- Joins a propeller and a rotor top to a motor's two ball bearings, at up to 80,000 rpm.
- z = 0 is the motor's mounting face.
- Bearings at z = 0 to 1.2 and 4.7 to 5.9; bores 1.492 to 1.5 mm, inner rings 2.4 mm across. The rotor must go in without force through the balls.
- Rotor top: a reamed 2.0 mm hole from z = 6.4 to 8.35.
- Propeller: pressed on a plain 1.5 mm end, from z = 8.35 to 13.6, with up to 80 N. That push must not cross the bearings either.
- Below the lower bearing: a shim of 0.15 to 0.35 mm and a 0.3 mm E-clip, for a groove 1.2 mm across and 0.4 wide.
- The plastic seat under the motor ends at z = -1.6 and has a 3.6 mm hole. Under it, three screw heads reach z = -2.2 and leave a circle of 4.1 mm free about the shaft's axis.
- Thrust 0.65 N upward, torque 4.5 mN m.
- Yearly need: 200,000.

Only a short middle part is thicker than 1.5 mm, so the shaft is headed from wire instead of being cut from thick bar. Stainless steel 420 hardens, and can then be ground to the bearing and propeller fits.

The journal is 1.49 mm and slides through even the smallest bore. Its foot reaches z = -1.8, 0.2 mm out under the seat, so an anvil can take the propeller's push. The screw heads reach 0.4 mm lower than the foot, so the anvil must be a pin, 3 mm across: a flat plate would meet the heads first, and the push would cross the bearings. At the foot's end, which its cone narrows to 1.14 mm, 80 N gives 80 / 1.03 = 78 MPa; at the clip's groove it gives 80 / 1.13 = 71 MPa.

Above the upper bearing a 2.3 mm step stands on the inner ring alone. A 2.8 mm flange, 0.2 mm higher, stops the rotor top, whose hole takes a 2.03 mm collar as a press fit. A 0.4 mm undercut below the step clears the bearing's corner.

The clip's groove runs from z = -0.65 to -0.25. With a 0.25 mm shim this leaves 0.1 mm of end play; other shims take up the tolerances.

CAD program (build123d, mm):

```python
"""Shaft."""

import math
from build123d import *

LEAD_IN = 0.3  # the length of the cone at the mouth of each fit
WIDE_LEAD, SLIM_LEAD = (LEAD_IN * math.tan(math.radians(angle)) for angle in (30, 15))  # what it takes off the radius; the slim one is for the collar
SHAFT_D, SHAFT_TIP = 1.5, 13.6  # plain and ground: the seat of 1.5 mm whoop propellers
JOURNAL_D = SHAFT_D - 0.01  # it slides through bearing bores of 1.492 to 1.5, so that no push goes through the balls
SHAFT_FOOT = -1.8  # it stands out under the seat, where a pin-shaped anvil, never a fingertip, takes the push on the propeller past the bearings
GROOVE_D, GROOVE_W = 1.2, 0.4  # the groove of a JIS B 2805 E-clip, size 1.2
UNDERCUT_D = 1.44  # as wide as that groove; it clears the upper bearing's corner
BEARING_W = 1.2
LOWER_BEARING, UPPER_BEARING = 0, 4.7
CLIP_T = 0.3
WASHER_T = 0.25
END_PLAY = 0.1
GROOVE_Z = LOWER_BEARING - WASHER_T - END_PLAY - CLIP_T
TUBE_TOP = UPPER_BEARING + BEARING_W
CROWN_Z = 8.35
TOP_BORE = 2
STEP_D, STEP_H, FLANGE_D, FLANGE_T = 2.3, 0.2, 2.8, 0.3  # the shaft's step stands on the upper bearing's inner ring alone; its flange stops the rotor top
BOSS_Z = TUBE_TOP + STEP_H + FLANGE_T
COLLAR_D, COLLAR_TOP = TOP_BORE + 0.03, CROWN_Z - 0.1  # pressed into the reamed rotor top


def turned(points):
    """A solid of revolution about z from its (radius, z) outline."""
    return Solid.revolve(Face(Wire.make_polygon([(r, 0, z) for r, z in points])), 360, Axis.Z)


def shaft_outline(stock=0.0):
    """The shaft without its two grooves, with grinding stock on journal, step, collar and propeller seat."""
    r, journal, collar, step, flange = SHAFT_D / 2 + stock, JOURNAL_D / 2 + stock, COLLAR_D / 2 + stock, TUBE_TOP - stock, TUBE_TOP + STEP_H
    return [(0, SHAFT_FOOT), (journal - WIDE_LEAD, SHAFT_FOOT), (journal, SHAFT_FOOT + LEAD_IN), (journal, step), (STEP_D / 2, step), (STEP_D / 2, flange), (FLANGE_D / 2, flange), (FLANGE_D / 2, BOSS_Z),
            (collar, BOSS_Z), (collar, COLLAR_TOP - LEAD_IN), (collar - SLIM_LEAD, COLLAR_TOP), (r, COLLAR_TOP), (r, SHAFT_TIP - LEAD_IN), (r - WIDE_LEAD, SHAFT_TIP), (0, SHAFT_TIP)]


with BuildPart() as part:
    add(turned(shaft_outline()))
    for size, z in ((GROOVE_D, GROOVE_Z), (UNDERCUT_D, TUBE_TOP - GROOVE_W)):
        with BuildSketch(Plane.XY.offset(z)):
            Circle(SHAFT_D)
            Circle(size / 2, mode=Mode.SUBTRACT)
        extrude(amount=GROOVE_W, mode=Mode.SUBTRACT)

result = part.part
```
